In the wrist of a prosthetic hand, a spring-loaded lock bar must be drawn down 1.5 mm when the wearer pushes a button 4 mm, and must stay down until a push from the opposite side lets it rise. Measured from the wrist's centre line and the floor of the slide's channel, the bar has a wing on each side (18 mm across both, ridge 1.6 mm wide and 1.5 mm above the floor when locked, 30° slopes) and a body 13.8 mm wide. A fixed island of the same width reaches from 12.4 mm in front to 5.5 mm behind; the channel is 18.5 mm wide and 4.1 mm high, but only 5.2 mm wide and 2.5 mm high from 11.8 mm behind, out to the wrist's rim at 20.2 mm. The button takes two M1.6 screws 11 mm apart, 2 mm above the floor and 19.3 mm in front; a sprung 1.5 mm ball stands 0.35 mm out of the floor 12 mm behind; the springs push with about 9 N, and 200 are needed a year.

One sliding piece has to turn a 4 mm push into a 1.5 mm pull, so I make it a frame round the island, with a ramped notch under each side rail. The notches are 1.75 mm deep at 30°; the extra 0.25 mm takes up play. Sliding the frame back brings the rails' full underside over the wings and presses them down.

The frame is 18.3 mm wide with a 14.1 mm window, which leaves rails of 2.1 mm. The window's rear edge meets the island and stops the slide in the locked position. The tail is 5 mm wide and thinned to 2.3 mm, to pass under the low roof. It ends about flush with the rim when locked and stands 4 mm further out when free, where a thumb can push it back.

Two conical dimples 4 mm apart catch the ball at both ends. The front bar is threaded for the button's screws. I mill it from stainless 420 and harden it, because the ramps and dimples rub. The frame is 4.1 mm thick, the full height of its channel. The springs hold it up against the roof, so a 4 mm frame would draw the bar down only 1.4 mm, 0.1 mm short, and its lift would weaken the catch. I mill the frame 0.05 mm over its size and, once it is hard, lap its top until it just slides in its own wrist. With about 0.01 mm of play left, the bar comes down 1.49 mm, in round figures the 1.5 mm needed. The catch still needs a test.

The part in CadQuery (millimetres):

```python
"""Lock slide. The button frees the wrist; the tail, pushed from the back, locks it again.

The wrist's centre line is the z axis, the channel's floor lies at z = 25.5, and the button's side is -y. Drawn in the locked position.
"""

import math
import cadquery as cq

ADAPTER_Z = (14.3, 28)
BUTTON_SCREW_X = 5.5
SLIDE_Z, SLIDE_TRAVEL, FLAT_Y, TAIL_W, TAIL_END = (25.5, 29.6), 4, 15.3, 5, 20.5  # the frame fills its channel's height; its top is lapped until it just slides
BAR_W = 13.8
BAR_CORNER = 1.7
BAR_DROP = 1.5
SLIDE_W, SLIDE_BACK, SLIDE_WINDOW, RAMP, RAMP_FLOOR, TAKE_UP = 18.3, 7.6, (-16.7, 5.5), 30, 2, 0.25
DETENT, DIMPLE_D = (0, 12), 1.3


def slab(width, ys, zs):
    """A block centred on x between limits in y and z."""
    return cq.Workplane("XY", origin=(0, ys[0], zs[0])).box(
        width, ys[1] - ys[0], zs[1] - zs[0], centered=(True, False, False)
    )


SLIDE_MID = SLIDE_Z[0] + 2  # height of the button's screws

front, (low, top), depth = -FLAT_Y - SLIDE_TRAVEL, SLIDE_Z, BAR_DROP + TAKE_UP
floor, mouth = RAMP_FLOOR / 2, RAMP_FLOOR / 2 + depth / math.tan(math.radians(RAMP))

# The slide's frame and tail
frame = slab(SLIDE_W, (front, SLIDE_BACK), SLIDE_Z).edges("|Z and >Y").fillet(1.2)
tail = slab(TAIL_W, (0, TAIL_END), SLIDE_Z).edges("|Z and >Y").fillet(1)
slide = (
    frame.union(tail)
    .edges("|Z")
    .edges(
        cq.selectors.BoxSelector(
            (-TAIL_W / 2 - 0.1, SLIDE_BACK - 0.1, low),
            (TAIL_W / 2 + 0.1, SLIDE_BACK + 0.1, top),
        )
    )
    .fillet(1.7)
)
slide = slide.cut(slab(BAR_W + 0.3, SLIDE_WINDOW, SLIDE_Z).edges("|Z").fillet(BAR_CORNER))
slide = slide.cut(slab(SLIDE_W, (SLIDE_BACK, TAIL_END), (ADAPTER_Z[1] - 0.2, top)))

# ramps over the lock bar's wings
ramps = (
    cq.Workplane("YZ")
    .polyline([(-mouth, low), (mouth, low), (floor, low + depth), (-floor, low + depth)])
    .close()
    .extrude(SLIDE_W, both=True)
)
slide = slide.cut(ramps)

for y in (DETENT[1], DETENT[1] - SLIDE_TRAVEL):
    dimple = cq.Solid.makeCone(
        DIMPLE_D / 2, 0, DIMPLE_D / 2, pnt=cq.Vector(DETENT[0], y, low), dir=cq.Vector(0, 0, 1)
    )
    slide = slide.cut(cq.Workplane(obj=dimple))

screw_holes = (
    cq.Workplane("XZ", origin=(0, front, 0))
    .pushPoints([(-BUTTON_SCREW_X, SLIDE_MID), (BUTTON_SCREW_X, SLIDE_MID)])
    .circle(1.6 / 2)
    .extrude(-(SLIDE_WINDOW[0] - front + 1))
)
slide = slide.cut(screw_holes)

result = slide
```
